Three small supports carry the removable serving deck of a robot, each on its own load cell; that makes 600 a year. Measure from the cell's top face. The cell has an M4 thread there and may be screwed to from above only.

The support rises through a slot 21 mm wide in a 10 mm plate and must not touch it, or the weight reading is wrong. The deck's underside lies 13 mm up. It is wood, and has a pocket over each support, 13 mm wide, 19 mm long and 5.5 mm deep, which locates it sideways. Staff lift the deck off for cleaning and drop it back without looking. A guest leaning right above one support presses with 300 N. Wet cloths reach it.

Everything about this part is round and on one axis, so it is turned from 6061-T6 bar, which also stands the wet.

An 18 mm collar, 13 mm high, carries the deck and passes the slot with 1.5 mm on each side. Above it a 12 mm nose rises 5 mm into the pocket: 0.5 mm of play to each side, and 0.5 mm short of the pocket's roof, so the weight always rests on the collar. At least 43 mm² of collar bears on the wood beside the pocket, which makes no more than 7 N/mm² under the leaning guest. A 1 mm chamfer guides the deck on.

One M4 cap screw runs down through a 4.5 mm bore. Its head sits in an 8 mm counterbore, 4.4 mm deep, and stays below the nose's tip.

The part in build123d (millimetres):

```python
"""Deck pin."""

from functools import cache
from build123d import *

DECK_Z = 523
CLEAR = {3: 3.4, 4: 4.5, 5: 5.5, 6: 6.6, 8: 9}  # ISO 273 medium
FRAME_T = 10
FRAME_TOP = DECK_Z - 3
FRAME_Z = FRAME_TOP - FRAME_T
DECK_PIN_D, DECK_PIN_H, DECK_PIN_COLLAR, DECK_PIN_BORE, DECK_PIN_SUNK = 12, 5, 18, 8, 4.4
DECK_PIN_SEAT = DECK_Z - FRAME_Z
EDGE = 1
LOW = (Align.CENTER, Align.CENTER, Align.MIN)
CUT = Mode.SUBTRACT


def rod(d, z0, z1, at=((0, 0),), mode=Mode.ADD):
    with Locations(*[(x, y, z0) for x, y in at]):
        Cylinder(d / 2, z1 - z0, align=LOW, mode=mode)


@cache
def make_deck_pin():
    """Carries and locates the deck on a load cell"""
    top = DECK_PIN_SEAT + DECK_PIN_H
    with BuildPart() as pin:
        rod(DECK_PIN_COLLAR, 0, DECK_PIN_SEAT)
        rod(DECK_PIN_D, 0, top)
        chamfer(pin.edges().group_by(Axis.Z)[-1], EDGE)
        rod(CLEAR[4], 0, top, mode=CUT)
        rod(DECK_PIN_BORE, top - DECK_PIN_SUNK, top, mode=CUT)
    return pin.part


result = make_deck_pin()
```
